Design the lower deck of a 61 kg open-frame underwater vehicle; ten a year, fresh water to 200 m. Datum: vehicle centre, x forward, y to port, underside.

- Side plates: inner faces y ±285, ends x ±340; M6 screws every 90 mm, x -315 to 315, 7.5 mm up. Skids: inner faces y ±294, one M6 each at x 405, same height.
- On top: 3 kg ballast bars, M6 from below at x -170 and 105, y ±215. Gripper post, M6 from below at x 241 and 290, y -218; it carries 59 N at x 501. Sonar yoke, M6 from above at x 370 and 414, y 212.
- Underneath: 1 kg weights, M6 from below at x 335 and 445, y ±258; one through bolt at x 405, y -258.
- Vertical thrusters of 102 mm bore blow down at x 0, y ±215. A camera at x 342, y 0 looks down.
- Clamp bolts above, at x -105 and 180, y ±82, are tightened from below.

This plate ties both sides together and carries ballast and tools, yet must let water and light through. I rout it from 15 mm HDPE, which weighs almost nothing in water. An M6 thread at mid-thickness keeps 4.5 mm of wall above and below.

The bow is open between y ±165 from x 200 forward, so the camera sees down. The arms left on each side carry sonar, gripper post and weights. Ahead of x 349 they widen to y ±294 to meet the skids, with threads 25 mm deep; the side threads are 16 mm.

Windows of 210 x 105 mm pass most of the thrusters' jets, though the ballast bars still cross them. A middle window of 250 x 200 mm gives access to the aft clamp bolts, and two 14 mm holes to the forward ones.

Screws from below into ballast and post pass 6.6 mm holes. Sonar and weights screw into the plate itself. The stern has a notch and some smaller slots and holes.

The part in build123d (millimetres):

```python
"""Floor."""

from build123d import *

PITCH = {2: 0.4, 3: 0.5, 4: 0.7, 5: 0.8, 6: 1, 8: 1.25, 10: 1.5, 12: 1.75, 16: 2}
CLEAR = {2: 2.4, 3: 3.4, 4: 4.5, 6: 6.6, 8: 9, 10: 11}
SIDES = (-1, 1)  # starboard, port
UP = (0, 0, 1)
FORE = (1, 0, 0)
UNDER = (Align.CENTER, Align.CENTER, Align.MAX)
PLATE_T = 15
INSIDE = 285
STRUT_X = 340
REBATE = 6
FLOOR_X = (-335, 460)
FLOOR_WAIST = (-190, 200)
FLOOR_WINGS = (95, 165)
SKID_SCREWS = tuple(-315 + 90 * k for k in range(9))
BALLAST_Y = 215
BALLAST_SCREWS = (-170, 105)
WEIGHT_AT = (390, 258)
WEIGHT_SCREWS = (-55, 55)
WEIGHT_BOLT = 15  # the starboard weight has a through bolt too, whose nut stands on the floor
CRADLES = (-105, 180)
CRADLE_BOLT_Y = 82
SONAR_AT = (392, 212)
GRIPPER_AT = (426, -218, 132)
ACTUATOR_L = 170
STAND = (30, 25)
STAND_BOLT = 34


def at(origin, way, across=None):
    """The place whose z axis points the given way."""
    return Plane(origin, x_dir=across, z_dir=way).location


def level(points, z, way=UP):
    """Places on a level face that looks the given way."""
    return [at((x, y, z), way, FORE) for x, y in points]


def outline(corners, plane=Plane.XY):
    """A sketch through corners (u, v) or (u, v, radius)."""
    points = [c[:2] for c in corners]
    turning = sum(a[0] * b[1] - b[0] * a[1] for a, b in zip(points, points[1:] + points[:1]))
    with BuildSketch(plane) as sketch:
        Polygon(*(points if turning > 0 else points[::-1]), align=None)
        for u, v, radius in (c for c in corners if len(c) == 3):
            fillet(sketch.vertices().sort_by_distance((u, v, 0))[0], radius)
    return sketch.sketch


def mirrored(half, axis):
    """Corners of a whole outline from those of one half."""
    return half + [((-c[0], *c[1:]) if axis == "u" else (c[0], -c[1], *c[2:])) for c in half[::-1]]


def holes(spots, d, depth):
    with Locations(*spots):
        Cylinder(d / 2, depth, align=UNDER, mode=Mode.SUBTRACT)


def tapped(spots, d, depth):
    """Blind tapped holes, drilled two pitches deeper than the thread."""
    holes(spots, d, depth)
    holes(spots, d - PITCH[d], depth + 2 * PITCH[d])


def slot(x0, x1, y0, y1, radius):
    with Locations(((x0 + x1) / 2, (y0 + y1) / 2)):
        RectangleRounded(abs(x1 - x0), abs(y1 - y0), radius, mode=Mode.SUBTRACT)


EDGE_THREAD = 16
FLOOR_EAR = INSIDE + PLATE_T - REBATE
FLOOR_EDGE_HOLES = [at((x, s * INSIDE, PLATE_T / 2), (0, s, 0)) for s in SIDES for x in SKID_SCREWS[:-1]]
FLOOR_EAR_HOLES, EAR_THREAD = [at((SKID_SCREWS[-1], s * FLOOR_EAR, PLATE_T / 2), (0, s, 0)) for s in SIDES], 25
FLOOR_BALLAST_HOLES = [(x, s * BALLAST_Y) for s in SIDES for x in BALLAST_SCREWS]
FLOOR_STAND_HOLES = [(GRIPPER_AT[0] - ACTUATOR_L + x, GRIPPER_AT[1]) for x in (-STAND[0] / 2, STAND_BOLT)]
FLOOR_WEIGHT_HOLES = [(WEIGHT_AT[0] + x, s * WEIGHT_AT[1]) for x in WEIGHT_SCREWS for s in SIDES]
FLOOR_BOLT_HOLES = [(WEIGHT_AT[0] + WEIGHT_BOLT, -WEIGHT_AT[1])]
YOKE_HOLES = [(s * 22, 0) for s in SIDES]
FLOOR_SONAR_HOLES = [(SONAR_AT[0] + x, SONAR_AT[1]) for x, _ in YOKE_HOLES]

with BuildPart() as floor:
    with BuildSketch():
        add(outline(mirrored([(FLOOR_WAIST[1], FLOOR_WINGS[1], 25), (FLOOR_X[1], FLOOR_WINGS[1], 25), (FLOOR_X[1], FLOOR_EAR, 6), (STRUT_X + 9, FLOOR_EAR, 2), (STRUT_X + 5, INSIDE, 6),
                              (FLOOR_X[0], INSIDE, 25), (FLOOR_X[0], FLOOR_WINGS[0], 20), (FLOOR_WAIST[0], FLOOR_WINGS[0], 25)], "v")))
        slot(-120, 130, -100, 100, 25)
        for s in SIDES:
            slot(-140, 70, s * 150, s * 255, 25)  # lets the heave thruster's wash through
            with Locations((-232, s * 177)):
                SlotOverall(90, 20, mode=Mode.SUBTRACT)
            with Locations((-270, s * 230)):
                SlotOverall(48, 14, rotation=90, mode=Mode.SUBTRACT)
            with Locations((-310, s * 126), (-310, s * 208)):
                Circle(8, mode=Mode.SUBTRACT)
            with Locations((CRADLES[1], s * CRADLE_BOLT_Y)):
                Circle(7, mode=Mode.SUBTRACT)  # lets a driver reach the control housing's bow clamp
    extrude(amount=PLATE_T)
    holes(level(FLOOR_BALLAST_HOLES + FLOOR_STAND_HOLES + FLOOR_BOLT_HOLES, PLATE_T), CLEAR[6], PLATE_T)
    holes(level(FLOOR_SONAR_HOLES + FLOOR_WEIGHT_HOLES, PLATE_T), 6, PLATE_T)
    tapped(FLOOR_EDGE_HOLES, 6, EDGE_THREAD)
    tapped(FLOOR_EAR_HOLES, 6, EAR_THREAD)

result = floor.part
```
